When a fluorescent-type tube is turned a quarter turn in its holder, this part turns with it and closes the way out. Measured from the holder's front: a 15.7 mm bore runs to depth 0.9, then an 18.3 mm recess to 1.8. The space behind is free to 9.4, where a 1.5 mm back plate has a 4.3 mm hole on the axis. The tube's two pins are 2.4 mm thick, 12.7 mm apart and up to 7.62 long, and enter sideways through a 3 mm slot. Spring contacts, from depth 2.0 to 9.2, must press on the pins from outside. The pins are live at mains-driven lamp voltage, and a hand may pull the tube with 50 N at this end. It runs dry against polycarbonate. 40,000 are made yearly.

The pins come in sideways, so a slot 3 mm wide runs right across the part, down to depth 7.9 mm for pins of 7.62. After a quarter turn the solid rim lies across the entry and carries the pull.

A 15.4 mm front disc turns in the bore, and an 18 mm collar, 0.8 thick, keeps the part from coming out forward. A 4 mm pivot steadies the back. Behind the collar the hub is only 13 mm across. The pins' outer sides, 7.55 mm from the axis, stand about 1 mm proud of it and meet the contacts. With no tube in, the contacts rub on the hub and hold it where it was left.

PBT with 30% glass, flame-retardant, insulates, keeps the slot stiff and slides dry on polycarbonate. It is injection moulded and cored from the back, which leaves walls of about 1.2 mm beside the slot and 1.3 around the hub.

The part in OpenSCAD (millimetres):

```openscad
// Rotor. The pins turn it by its slot. With the tube out, the contacts rub on its hub and hold it where it was left.

$fn = 96;

DRAFT = 0.6;
SLOT_W = 3;
FACE_T = 1.8;
ROOM = 7.6;
BACK_T = 1.5;
BORE_D = 15.7;
COLLAR_D = 18;
COLLAR_T = 0.8;
HUB_D = 13;
PIVOT_D = 4;
RUN = 0.3;
SLOT_DEEP = 7.9;  // G13 pins are 7.62 long at most

hub = ROOM - RUN;
eps = 0.01;

// A bar along X, width wide at its top and wider below by the draft.
module drafted_bar(length, width, bottom, top) {
    w_top = width / 2;
    w_bottom = w_top + (top - bottom) * tan(DRAFT);
    rotate([90, 0, 90])
        linear_extrude(length, center = true)
            polygon([[-w_bottom, bottom], [w_bottom, bottom], [w_top, top], [-w_top, top]]);
}

// The slot for a G13 cap's two pins.
module rotor_slot() {
    drafted_bar(COLLAR_D + 2, SLOT_W, 0, SLOT_DEEP);
}

module rotor() {
    rotate_extrude()
        polygon([
            [0, 0.1],
            [(BORE_D - RUN) / 2, 0.1],
            [(BORE_D - RUN) / 2, FACE_T - COLLAR_T],
            [COLLAR_D / 2, FACE_T - COLLAR_T],
            [COLLAR_D / 2, FACE_T],
            [HUB_D / 2, FACE_T],
            [HUB_D / 2 - hub * tan(DRAFT), FACE_T + hub],
            [PIVOT_D / 2, FACE_T + hub],
            [PIVOT_D / 2, FACE_T + ROOM + BACK_T],
            [0, FACE_T + ROOM + BACK_T]
        ]);
}

// the hollows on both sides of the web
module hollows() {
    floor_r = HUB_D / 2 - 1.3 - hub * tan(DRAFT);
    difference() {
        translate([0, 0, FACE_T])
            cylinder(h = hub + eps, r1 = floor_r, r2 = floor_r + (hub + eps) * tan(DRAFT));
        // the web keeps its width at the top of the hub
        drafted_bar(HUB_D, SLOT_W + 2.4 - 4 * eps * tan(DRAFT), FACE_T - eps, FACE_T + hub + 2 * eps);
    }
}

difference() {
    rotor();
    hollows();
    rotor_slot();
}
```
